Both lower links of a tractor's rear hitch swing on one fixed cross shaft, which is yours to design.

Take the middle of the shaft as datum. It passes through two 12 mm frame plates centred at 250 mm to each side, and is welded to them. The links hang outside on ball joints centred at 359 mm: bore 28.7, ball 56 in diameter and 45 wide, with flats of about 33 mm. Each ball must be clamped endways, and can be removed, while its eye, 32 wide, sways 5° either way. A take-off motor stands 55 mm above the shaft's centre line.

If an implement catches at one corner, a single link can pull rearward with 14 kN. The place is muddy and gets hosed down. Yearly need: 20.

The pull at 359 mm bends the shaft most where it leaves the frame plate, at 256 mm: 14 kN × 103 mm = 1.44 kN m. A 40 mm bar sees 230 MPa there. S355 covers that rare case with a factor of 1.5 and can be welded to the plates without preheating.

Bright bar is already round and to size between the plates, so only the ends are turned. Each has a 28.5 mm journal, 0.2 mm under the ball's bore, behind a shoulder at 336.5 mm. At the shoulder the lever is only 22.5 mm, and the stress 140 MPa.

The journal is 44.5 mm long against a 45 mm ball, so a washer and an M12 bolt in the tapped end nip the ball and not the shaft. A 3 mm bevel on the shoulder leaves a 34 mm face, the size of the ball's flat, and keeps the edge away from the swaying eye.

The part in FreeCAD (millimetres):

```python
"""Link shaft."""

import FreeCAD as App
import Part
from FreeCAD import Vector

PITCH = {3: 0.5, 4: 0.7, 5: 0.8, 6: 1, 8: 1.25, 10: 1.5, 12: 1.75, 14: 2, 16: 2, 20: 2.5}
LINK_Y = 359
LINK_PIVOT_D = 28.5
PIVOT_END = dict(d=90, eye=32, ball=56, bore=28.7, wide=45)


def half_section(*corners):
    """The section of a round piece through (diameter, z); a third number chamfers that corner."""
    points = [Vector(c[0] / 2, 0, c[1]) for c in corners]
    cut = []
    for k, (point, corner) in enumerate(zip(points, corners)):
        beside = (points[k - 1], points[(k + 1) % len(points)])
        cut += [point + (other - point).normalize() * corner[2] for other in beside] if len(corner) == 3 else [point]
    return Part.Face(Part.makePolygon(cut + [cut[0]]))


def tapped_end(d, z, way, depth):
    """Corners of a blind tapped hole that enters at z, from its mouth to the drill's point."""
    core, floor = d - PITCH[d], depth + 3 * PITCH[d]
    return [(d, z), (d, z + way * depth), (core, z + way * depth), (core, z + way * floor), (0, z + way * (floor + 0.3 * core))]


LINK_SHAFT_D = 40
NIP = 0.5  # a journal is this much shorter than the ball that is clamped on it
LINK_END = LINK_Y + PIVOT_END["wide"] / 2
d = LINK_SHAFT_D
journal = LINK_PIVOT_D
shoulder = LINK_END - PIVOT_END["wide"]
end = LINK_END - NIP
thread = 12

half = [*tapped_end(thread, end, -1, 2.2 * thread)[::-1], (journal, end, 1), (journal, shoulder, 0.8), (d, shoulder, 3)]
section = half_section(*half, *[(c[0], -c[1], *c[2:]) for c in half[::-1]])
shaft = section.revolve(Vector(0, 0, 0), Vector(0, 0, 1), 360)

result = shaft
Part.show(result)
```
